A tall guide mast needs a companion that steadies it at two thirds of its height. The companion stands on the same foot plate, whose top is the datum, and carries a bent steel plate at 1,472 that reaches across to the mast. Each end is held by two M8 screws, 30 apart along the wall.

A cabinet stands directly in front. Its 1 mm back wall is to be fixed to this part at heights of 670 and 965. A 9.2 mm cable also runs up the front, above the cabinet, and has to be held near the top.

Space is tight: 68 mm between a moving belt and the machine's side, and 35 from the cabinet's back to the belt clamp's screws. With the 7 kg print unit at the top, the tie helps to hold about 22 N m. 200 a year.

The space allows 68 by 35, so a 30 x 60 section fits with its long side along the wall, and that is also its stiff direction for steadying the mast as the machine steps. I use a slotted 6063-T6 extrusion.

Both ends need two M8 threads 30 apart, and the section has two 6.8 mm cores at just that distance. They are tapped 24 deep at each end, so no end plates or welding are needed.

The cabinet's back wall is only 1 mm thick and can't hold a thread. It is screwed to nuts in one front slot, at whatever height its holes have. The other front slot takes a clip for the cable.

The bar is sawn 1 mm over length. Its foot is then milled square, down to 1,472, so that the top meets the tie plate without being pulled over, and it is anodised.

The part in CadQuery (millimetres):

```python
"""Column."""

import cadquery as cq

BOTH = (-1, 1)
CHASSIS_Z = 126
DECK_T = 4
DECK_Z = CHASSIS_Z + DECK_T
CELL, SLOT_W, SLOT_LIP, SLOT_ROOM, SLOT_DEPTH, CORE_D = 30, 8.2, 2, 16.5, 9, 6.8
FOOT_T = 10
FOOT_Z = DECK_Z + FOOT_T
COLUMN_TOP = 1612
END_THREAD = 24


def profile(length):
    """The 30 x 60 profile, long side along y."""
    room, taper = SLOT_ROOM / 2, 3.7
    half = [(1, SLOT_W / 2), (-SLOT_LIP, SLOT_W / 2), (-SLOT_LIP, room), (taper - SLOT_DEPTH, room), (-SLOT_DEPTH, room - taper)]
    slot = (
        cq.Workplane("XY")
        .polyline([(CELL / 2 + u, v) for u, v in half + [(u, -v) for u, v in half[::-1]]])
        .close()
        .extrude(length)
    )
    quarter = [(13, 5), (9.5, 5), (5, 9.2)]
    void = (
        cq.Workplane("XY")
        .polyline(quarter + [(-u, v) for u, v in quarter[::-1]] + [(-u, -v) for u, v in quarter] + [(u, -v) for u, v in quarter[::-1]])
        .close()
        .extrude(length)
    )
    body = (
        cq.Workplane("XY")
        .box(CELL, 2 * CELL, length, centered=(True, True, False))
        .edges("|Z")
        .fillet(2)
        .cut(void)
    )
    for s in BOTH:
        for turn in (0, s * 90, 180):
            body = body.cut(slot.rotate((0, 0, 0), (0, 0, 1), turn).translate((0, s * CELL / 2, 0)))
    return body


cores = [(0, s * CELL / 2) for s in BOTH]

result = (
    profile(COLUMN_TOP - FOOT_Z)
    .faces(">Z")
    .workplane(origin=(0, 0, 0))
    .pushPoints(cores)
    .hole(CORE_D)
    .faces(">Z")
    .workplane(origin=(0, 0, 0))
    .pushPoints(cores)
    .hole(8, END_THREAD)
    .faces("<Z")
    .workplane(origin=(0, 0, 0))
    .pushPoints(cores)
    .hole(8, END_THREAD)
)
```
